At the rear of a rotary air drive, a lever on the shaft ends the swing by striking one of two absorbers, and signals its arrival to a switch. Heights are from the shaft's rear end, forward positive.

- Shaft: 24.5 mm over its teeth, with seven round gaps of 6 mm radius, 2 mm deep, at 22.5°, 67.5°, 112.5°, 180°, 247.5°, 292.5° and 337.5° from the lever. A bearing's inner ring, 28.8 mm across, lies at 17 mm, and a 20 mm circlip's front face at 3.4 mm.
- Absorbers: 12 mm across, with a 4 mm plunger and 8 mm stroke. They lie tangentially at radius 41.5 mm and height 5 mm. At the stop, the end face lies 11 mm from the radius parallel to it.
- Switches: 5 mm across, at radius 20.6 mm, their faces at height 0.4 mm. At the stop each lies 7° from the lever's middle, toward its absorber. It should switch only in the last few degrees.
- Blows reach 750 N, both ways.
- Volume: 600 a year.

Repeated blows call for steel. I mill the lever from C45, broach its toothed bore and blacken it. The uneven gaps let it go on only one way.

The hub is 34 mm across and 17 mm long, and fills the space up to the bearing. Its last 1 mm is only 28 mm across, so that it touches the inner ring alone. A 30 mm recess lets the circlip sit inside it.

The arm tapers by 7° a side. At the hub it is about 16 mm wide and at least 9.5 mm thick, and 750 x 24.5 / (9.5 x 16² / 6) gives about 45 MPa there. Its rear face lies at 1 mm, which leaves the switches a 0.6 mm gap. Beyond radius 30 the head extends back to -2 mm, so it is 14 mm thick and covers the whole absorber.

Both striking faces have a 16 mm radius crown. A flat face would tilt against the plunger as the lever turns, and push it sideways.

Two round reliefs leave an 8 mm wide flag in front of the switches. A switch sees it from about 4° before the stop.

The model, in build123d:

```python
"""Stop lever."""

from math import cos, radians, sin
from build123d import *

SHOULDER_D = 28
TOOTH_GAPS = (22.5, 67.5, 112.5, 180, 247.5, 292.5, 337.5)  # from the lever's middle; uneven, so that the lever fits one way
TOOTH_DEPTH, FLUTE_CUTTER = 2, 12  # the gaps between the teeth are round
LEVER_SPLINE_D = 24.5
LEVER_HUB_D, LEVER_HUB_L, LEVER_R, LEVER_HEAD_R, LEVER_TAPER = 34, 17, 48, 30, 7
CROWN_R, CROWN_AT, CROWN_H = 16, 42.4, 1  # the lever's crowned head pushes each plunger along its axis, within 1 mm of its middle
CLIP_SEAT_D = 30
CLIP_SEAT_L = 3.4
STRIKE = 11
HANGING = (Align.CENTER, Align.CENTER, Align.MAX)


def clock(radius, angle):
    return (radius * sin(radians(angle)), radius * cos(radians(angle)))


def half_section(outside, inside=None, rounded=()):
    """The half section between two profiles, both with z rising; rounded: (diameter, z, radius) of filleted corners."""
    inside = inside or [(0, outside[0][1]), (0, outside[-1][1])]
    with BuildSketch(Plane.XZ) as half:
        Polygon(*[(d / 2, z) for d, z in [*outside, *inside[::-1]]], align=None)
        for d, z, radius in rounded:
            fillet(half.vertices().sort_by_distance((d / 2, z))[0], radius)
    return half.sketch


def drill(places, d, depth):
    with Locations(*places):
        Cylinder(d / 2, depth, align=HANGING, mode=Mode.SUBTRACT)


def from_below(points, z):
    return [Pos(x, y, z) * Rot(180, 0, 0) for x, y in points]


def tooth_gaps(tip_d):
    """The middles of the round gaps between a spline's teeth."""
    return [clock(tip_d / 2 - TOOTH_DEPTH + FLUTE_CUTTER / 2, 90 - angle) for angle in TOOTH_GAPS]


def splined(tip_d, play=0.0):
    with BuildSketch() as teeth:
        Circle(tip_d / 2 + play)
        with Locations(*tooth_gaps(tip_d)):
            Circle(FLUTE_CUTTER / 2 - play, mode=Mode.SUBTRACT)
    return teeth.sketch


ARM_Z, HEAD_Z, LEVER_NOSE_D = (1, 12), -2, SHOULDER_D
FLAG_W, FLAG_R, FLAG_RELIEF_D, FLAG_H = 8, 20.5, 10, 1.5  # the switches see only this flag, from 4 degrees before a stop
FLAG_RELIEFS = [(FLAG_R, side * (FLAG_W + FLAG_RELIEF_D) / 2) for side in (1, -1)]


def arm_outline(start):
    """The crowns stand CROWN_H proud of the tapered flanks, and their tops meet the absorbers at the end of the swing."""
    half = lambda x: (STRIKE - CROWN_H - x * sin(radians(LEVER_TAPER))) / cos(radians(LEVER_TAPER))
    crown = Vector(CROWN_AT, STRIKE - CROWN_R).rotate(Axis.Z, -LEVER_TAPER)
    with BuildSketch() as arm:
        for side, mode in ((1, Mode.ADD), (-1, Mode.INTERSECT)):
            with Locations((crown.X, side * crown.Y)):
                Circle(CROWN_R, mode=mode)
        Polygon((start, -half(start)), (CROWN_AT, -half(CROWN_AT)), (CROWN_AT, half(CROWN_AT)), (start, half(start)), align=None)
        with Locations((start, 0)):
            Rectangle(LEVER_R - start, LEVER_HUB_D, align=(Align.MIN, Align.CENTER), mode=Mode.INTERSECT)
        fillet(arm.vertices().group_by(Axis.X)[1], 5.5)
        fillet(arm.vertices().group_by(Axis.X)[-1], 1.5)
    return arm.sketch


def lever_outline():
    with BuildSketch() as outline:
        Circle(LEVER_HUB_D / 2)
        add(arm_outline(0))
        fillet([v for v in outline.vertices() if 5 < v.X < LEVER_HUB_D / 2 and abs(v.Y) > 1], 5.5)
    return outline.sketch


with BuildPart() as lever:
    revolve(half_section([(LEVER_HUB_D, 0), (LEVER_HUB_D, LEVER_HUB_L - 1), (LEVER_NOSE_D, LEVER_HUB_L - 1), (LEVER_NOSE_D, LEVER_HUB_L)]).rotate(Axis.Z, 180), Axis.Z)
    extrude(Pos(Z=ARM_Z[0]) * lever_outline(), amount=ARM_Z[1] - ARM_Z[0])
    extrude(Pos(Z=HEAD_Z) * arm_outline(LEVER_HEAD_R), amount=ARM_Z[0] - HEAD_Z)
    extrude(splined(LEVER_SPLINE_D, 0.02), amount=LEVER_HUB_L, mode=Mode.SUBTRACT)
    drill(from_below([(0, 0)], 0), CLIP_SEAT_D, CLIP_SEAT_L)
    drill(from_below(FLAG_RELIEFS, 0), FLAG_RELIEF_D, ARM_Z[0] + FLAG_H)

result = lever.part
```
